People and walls will touch the sides of a small quadcopter, and each of its 50.8 mm propellers needs a fence that keeps them off the blades, sits between motor and arm, and lets air through; 12,000 are needed a year. From the motor's foot, the propeller seat is 12 mm up, the blade tips are centred at 14.5 mm and the blades span 10.9 to 18.1 mm near the hub, while the shaft's end with a 3 mm clip reaches 1.6 mm below. Four M2 x 8 screws on a 9 mm circle, at 45 degrees to the arm, come up through its 3 mm and enter the motor by 2 mm; the next rotor is 69 mm away, the edges of the body's boards 31.5 mm from the axis, and three 1 mm motor leads must get down to the arm.

At 12,000 a year a tool pays, and polycarbonate gives under a knock without shattering. I shape the guard for a plain two-plate mould: the bore opens upward at 3 degrees, and the six windows under the skirt shut off between the halves.

The hub is 3 mm thick, which is what the screws leave. Its 4.5 mm hole clears the shaft's clip. Three spokes, 5 mm wide and 3.6 mm deep, rise outward and end in bars with two posts each. A round-backed rib stiffens every post and runs out below the tips. The leads pass down beside a spoke.

The skirt, 1.4 mm thick, is closed from 10.7 mm above the motor's foot, just below the blades. The gap to the tips is 1.5 mm. A rolled lip widens the top to 60 mm and stiffens the rim; it leaves 1.5 mm to the boards. Near the hub the blades still stand about 1.5 mm above the lip.

The model, in build123d:

```python
"""Guard. z = 0 is the hub's underside, on the arm; the motor's foot is at z = 3. x runs along the arm toward the body."""

import math
from build123d import *

M2_CLEAR = 2.2
GUARD_H, GUARD_R, LIP_H, LIP_EDGE_H = 19.6, 30, 2.2, 0.8
GUARD_WALL, BORE_R, BORE_DRAFT = 1.4, 26.5, 3
SKIRT_Z, BAR_Z, BAR_TOP, BAR_IN_R, BAR_EDGE_R = 13.7, 6.2, 9.2, 24.3, 1
GUARD_HUB_R, GUARD_HUB_T, SPOKE_W, SPOKE_KNEE_R, SPOKES = 6.8, 3, 5, 22, 3
SPOKE_HEEL = 1.5  # a spoke's underside starts to rise so far outside the hub, which makes it 3.6 deep
GUARD_POST_W, GUARD_POST_ANGLE, GUARD_POST_FLARE, GUSSET_H = 3.2, 21, 3.2, 1.8
POST_RIB_W, POST_RIB_ROUND, POST_RIB_TOP = (2.6, 2), 0.45, 15.2  # a round-backed rib inside each post runs out in the skirt, under the blades
MOTOR_PCD, SHAFT_RELIEF_D = 9, 4.5  # 4 x M2 on a 9 mm circle, the 11xx motor standard
ON_FLOOR = (Align.CENTER, Align.CENTER, Align.MIN)


def tan(degrees):
    return math.tan(math.radians(degrees))


MOTOR_SCREW_PLACES = [Rot(Z=45 + 90 * k) * Pos(MOTOR_PCD / 2, 0) for k in range(4)]


def bore_r(z):
    return BORE_R + (z - BAR_TOP) * tan(BORE_DRAFT)


LIP_PARTING_Z = GUARD_H - LIP_H + LIP_EDGE_H
LIP_ARC = [(bore_r(LIP_PARTING_Z), LIP_PARTING_Z), ((bore_r(LIP_PARTING_Z) + GUARD_R) / 2, GUARD_H - 0.1), (GUARD_R, LIP_PARTING_Z)]
SPOKE_TOP = [(0, GUARD_HUB_T), (GUARD_HUB_R, GUARD_HUB_T), (SPOKE_KNEE_R, BAR_TOP), (BORE_R, BAR_TOP)]


def guard_ring():
    """Rolled lip, skirt and the six posts that are left between its windows."""
    foot, half = GUARD_POST_W / 2 - 0.5, GUARD_POST_W / 2 + 0.1
    with BuildPart() as post:
        with BuildSketch(Plane.YZ.offset(SPOKE_KNEE_R)):
            with BuildLine():
                for s in (-1, 1):
                    Polyline((0, 0), (s * foot, 0), (s * half, SKIRT_Z - GUARD_POST_FLARE))
                    RadiusArc((s * half, SKIRT_Z - GUARD_POST_FLARE), (s * (half + GUARD_POST_FLARE), SKIRT_Z), s * 1.1 * GUARD_POST_FLARE)
                Line((-half - GUARD_POST_FLARE, SKIRT_Z), (half + GUARD_POST_FLARE, SKIRT_Z))
            make_face()
        extrude(amount=10, dir=(1, 0, 0))
    with BuildPart() as windows:
        Cylinder(GUARD_R + 1, SKIRT_Z, align=ON_FLOOR)
        with PolarLocations(0, SPOKES), Locations(Rot(Z=-GUARD_POST_ANGLE), Rot(Z=GUARD_POST_ANGLE)):
            add(post.part, mode=Mode.SUBTRACT)
    under, knee, toe = GUARD_H - LIP_H, BAR_TOP + 1, (BORE_R - 0.6, BAR_Z + 0.5)
    with BuildPart() as ring:
        with BuildSketch(Plane.XZ):
            with BuildLine():
                ThreePointArc(*LIP_ARC)
                wall = Polyline(LIP_ARC[-1], (GUARD_R - 0.2, under), (bore_r(under) + GUARD_WALL, under), (bore_r(knee) + GUARD_WALL, knee))
                TangentArc(wall @ 1, toe, tangent=wall % 1)
                Polyline(toe, (toe[0], BAR_TOP), (BORE_R, BAR_TOP), LIP_ARC[0])
            make_face()
        revolve(axis=Axis.Z)
        add(windows.part, mode=Mode.SUBTRACT)
    return ring.part


def guard_spokes():
    """Three spokes that rise from the hub, each with a bar at its end that sweeps up into two posts."""
    turns, crest = [360 / SPOKES * k for k in range(SPOKES)], BAR_TOP + GUSSET_H
    reach = GUARD_POST_ANGLE + 2.5
    window = 2 * (BORE_R * math.sin(math.radians(GUARD_POST_ANGLE)) - GUARD_POST_W / 2) + 0.3
    with BuildPart() as spokes:
        for turn in turns:
            with BuildSketch(Plane.YZ.rotated((0, 0, turn))):
                Polygon((-SPOKE_W / 2, -1), (SPOKE_W / 2, -1), (SPOKE_W / 2 + 0.2, crest), (-SPOKE_W / 2 - 0.2, crest), align=None)
            extrude(amount=GUARD_R)
        with BuildSketch(Plane.XZ.rotated((0, 0, 180))):
            Polygon((GUARD_HUB_R - 1, 0), (GUARD_HUB_R + SPOKE_HEEL, 0), (SPOKE_KNEE_R + SPOKE_HEEL, BAR_Z), (BAR_IN_R + 0.6, BAR_Z), (BAR_IN_R + 0.6, BAR_TOP),
                    *SPOKE_TOP[2:0:-1], (GUARD_HUB_R - 1, GUARD_HUB_T), align=None)
        revolve(axis=Axis.Z, mode=Mode.INTERSECT)
        for turn in turns:
            with BuildSketch(Plane.XZ.rotated((0, 0, turn - reach))) as bar:
                Polygon((BAR_IN_R + 0.15, BAR_Z), (bore_r(BAR_Z), BAR_Z), (bore_r(crest), crest), (bore_r(crest) - 0.8, crest), (BAR_IN_R, BAR_TOP), align=None)
                fillet(bar.vertices().group_by(Axis.Y)[0].sort_by(Axis.X)[-1], BAR_EDGE_R)
            revolve(axis=Axis.Z, revolution_arc=2 * reach)
            with BuildSketch(Plane.YZ.rotated((0, 0, turn))):
                with Locations((0, BAR_TOP)):
                    RectangleRounded(window, 3 * GUSSET_H, GUSSET_H + 0.4, align=(Align.CENTER, Align.MIN))
            extrude(amount=GUARD_R, mode=Mode.SUBTRACT)
    return spokes.part


def post_rib():
    with BuildPart() as rib:
        for z, inside, width in ((BAR_TOP - 0.3, BAR_IN_R + 0.1, POST_RIB_W[0]), (POST_RIB_TOP, bore_r(POST_RIB_TOP) - 0.1, POST_RIB_W[1])):
            with BuildSketch(Plane.XY.offset(z)) as section:
                with Locations((inside, 0)):
                    Rectangle(max(bore_r(z) + 0.3 - inside, width / 2), width, align=(Align.MIN, Align.CENTER))
                fillet(section.vertices().group_by(Axis.X)[0], POST_RIB_ROUND * width)
        loft(ruled=True)
    return rib.part


ring, spokes, rib = guard_ring(), guard_spokes(), post_rib()
with BuildPart() as guard:
    Cone(GUARD_HUB_R - 0.3, GUARD_HUB_R - 0.2, GUARD_HUB_T, align=ON_FLOOR)
    add(spokes)
    add(ring)
    with PolarLocations(0, SPOKES), Locations(Rot(Z=-GUARD_POST_ANGLE), Rot(Z=GUARD_POST_ANGLE)):
        add(rib)
    with Locations((0, 0, GUARD_HUB_T)):
        Hole(SHAFT_RELIEF_D / 2, GUARD_HUB_T)
        with Locations(MOTOR_SCREW_PLACES):
            Hole(M2_CLEAR / 2, GUARD_HUB_T)

result = guard.part
```
